- Carries two gears that push a table, and the pinion that turns them.
- Datum: midway between the two gears; positive toward the pinion.
- Gears: bore 12.02, from 30 to 50 mm on both sides. Their teeth must stay in phase.
- Beyond each gear: a 0.8 mm spacer, then a bearing of 12 mm bore and 5 mm width, pressed on.
- Pinion: bore 12, from 70 to 90 mm, with an M4 set screw at 75 mm, 90° from its key.
- Keys: 4 × 4 × 16, standing 1.5 mm out of a 12 mm shaft.
- Load: 2 N m, with 177 N across the shaft at 85 mm and 112 N at one gear. It turns less than once, back and forth.
- Room: another shaft, 14 mm thick, crosses the middle 15 mm away.
- Dry room; 3 a year.

The crossing shaft limits the thickness in the middle. At 14 mm between the gears, this one clears it by 1 mm and still gives each gear a 1 mm shoulder.

C45 is turned and ground to 12.005 mm under gears and bearings, so the bearings grip and the gears slide on. The ends are eased to 11.98 mm, which lets the bearings pass. Black oxide slows rust in a dry room.

Three keyseats, 2.5 mm deep, lie in one line and are milled in one set-up; this keeps the gears in phase. A flat at the pinion takes the set screw, so its burr can't jam the bore.

The pinion's 177 N, acting 31.7 mm from the bearing's middle, gives 5.6 N m. With 1.3 N m from a gear, all on a keyseat section of 132 mm³, the bending stress is about 52 MPa. The far end stops at −72 mm as a bare stub.

The part in FreeCAD (millimetres):

```python
"""Y shaft."""

import FreeCAD as App
import Part
from FreeCAD import Vector

BREAK = 0.5
GEAR_W = 20
GEAR_OUT = 50
SHAFT_D, SHOULDER_D, FLAT_AT, FLAT_L = 12, 14, 5.5, 6
SEAT_D = 12.005
END_D, SEAT_END = 11.98, 57  # the ends are eased for the bearings to pass
KEY_W = 4
KEY_L = 16
KEY_SEAT = 2.5
INPUT_W = 10
INPUT_HUB_L = 10
Y_INPUT_END, TAIL_END = 90, -72
GEAR_IN = GEAR_OUT - GEAR_W
INPUT_L = INPUT_W + INPUT_HUB_L
Y_SHAFT = dict(
    ends=(TAIL_END, Y_INPUT_END),
    shoulder=GEAR_IN,
    keys=(GEAR_IN + GEAR_W / 2, -(GEAR_IN + GEAR_W / 2), Y_INPUT_END - INPUT_L / 2),
    flat=Y_INPUT_END - INPUT_W - INPUT_HUB_L / 2,
)


def keyseat(z):
    x = SHAFT_D / 2 - KEY_SEAT
    r = KEY_W / 2
    low, high = z - KEY_L / 2 + r, z + KEY_L / 2 - r
    a, b = Vector(x, -r, low), Vector(x, -r, high)
    c, d = Vector(x, r, high), Vector(x, r, low)
    profile = Part.Wire([
        Part.LineSegment(a, b).toShape(),
        Part.Arc(b, Vector(x, 0, high + r), c).toShape(),
        Part.LineSegment(c, d).toShape(),
        Part.Arc(d, Vector(x, 0, low - r), a).toShape(),
    ])
    return Part.Face(profile).extrude(Vector(KEY_W, 0, 0))


def shaft(ends, shoulder, keys, flat):
    """Keyseats in one line on +X keep both gears in phase; the flat is on -Y."""
    part = Part.makeCylinder(END_D / 2, ends[1] - ends[0], Vector(0, 0, ends[0]))
    part = part.makeChamfer(BREAK, [e for e in part.Edges if type(e.Curve) is Part.Circle])
    seat = Part.makeCylinder(SEAT_D / 2, 2 * SEAT_END, Vector(0, 0, -SEAT_END))
    collar = Part.makeCylinder(SHOULDER_D / 2, 2 * shoulder, Vector(0, 0, -shoulder))
    part = part.fuse(seat).removeSplitter()
    part = part.fuse(collar).removeSplitter()
    for z in keys:
        part = part.cut(keyseat(z))
    corner = Vector(-SHAFT_D / 2, -FLAT_AT - SHAFT_D, flat - FLAT_L / 2)
    part = part.cut(Part.makeBox(SHAFT_D, SHAFT_D, FLAT_L, corner))
    return part.removeSplitter()


result = shaft(**Y_SHAFT)
Part.show(result)
```
